Under the sloping roof of a patrol robot, the nut of each upright antenna needs a level face to pull against, and this part gives it one. The datum is where the antenna's axis meets the roof's outer face. The roof slopes by 14.8 degrees and is 3.6 mm thick. The antenna's seat stands on it. The seat's 16.6 mm round spigot comes through the roof and ends 6 mm below the datum, with an M12 stud in its middle that ends 19 mm below. A 24 mm steel washer, 2.5 mm thick, and a 6 mm nut go on the stud and clamp the roof with about 800 N. The place is dry. Make 360 a year.

The clamping force must reach the plastic roof squarely, or the nut would bend the stud. A sintered PA12 wedge does this without a tool, and it stays unpainted because nobody sees it.

It is 26 mm across, a little more than the washer. The top follows the roof's underside, and the bottom is level, 9 mm below the datum. The nut then ends at 17.5 mm, with 1.5 mm of stud to spare. The thin edge is still about 1.8 mm.

A 17.2 mm recess takes the spigot and goes 0.5 mm deeper than it, so that the wedge presses on the roof and not on the spigot. Below it remains a 2.5 mm floor with a 12.3 mm hole for the stud. The washer loads the bottom with 800 N / 320 mm2 = 2.5 MPa, which is low for PA12.

The part in CadQuery (millimetres):

```python
"""Antenna wedge."""

from math import cos, radians, sin
import cadquery as cq

FORMED = 3.6
REAR_SLOPE = 14.8
SEAT_HOLE = 17
SEAT_RISE = 6
SEAT_DROP = 6
STUD_D = 12
WEDGE_D, WEDGE_DROP = 26, 9
REAR_DECK = cq.Plane(
    origin=(0, 0, 0),
    xDir=(0, 1, 0),
    normal=(sin(radians(REAR_SLOPE)), 0, cos(radians(REAR_SLOPE))),
)


def make_antenna_wedge():
    """Under the roof: the antenna's nut clamps the roof between it and the seat."""
    roof = (
        cq.Workplane(REAR_DECK)
        .workplane(offset=-FORMED)
        .rect(2 * WEDGE_D, 2 * WEDGE_D)
        .extrude(2 * WEDGE_DROP)
    )
    seat = (
        cq.Workplane("XY")
        .workplane(offset=SEAT_RISE)
        .circle((SEAT_HOLE + 0.2) / 2)
        .extrude(-(SEAT_RISE + SEAT_DROP + 0.5))
    )
    stud = cq.Workplane("XY").circle((STUD_D + 0.3) / 2).extrude(-WEDGE_DROP)
    return (
        cq.Workplane("XY")
        .circle(WEDGE_D / 2)
        .extrude(-WEDGE_DROP)
        .cut(roof)
        .cut(seat)
        .cut(stud)
    )


result = make_antenna_wedge()
```
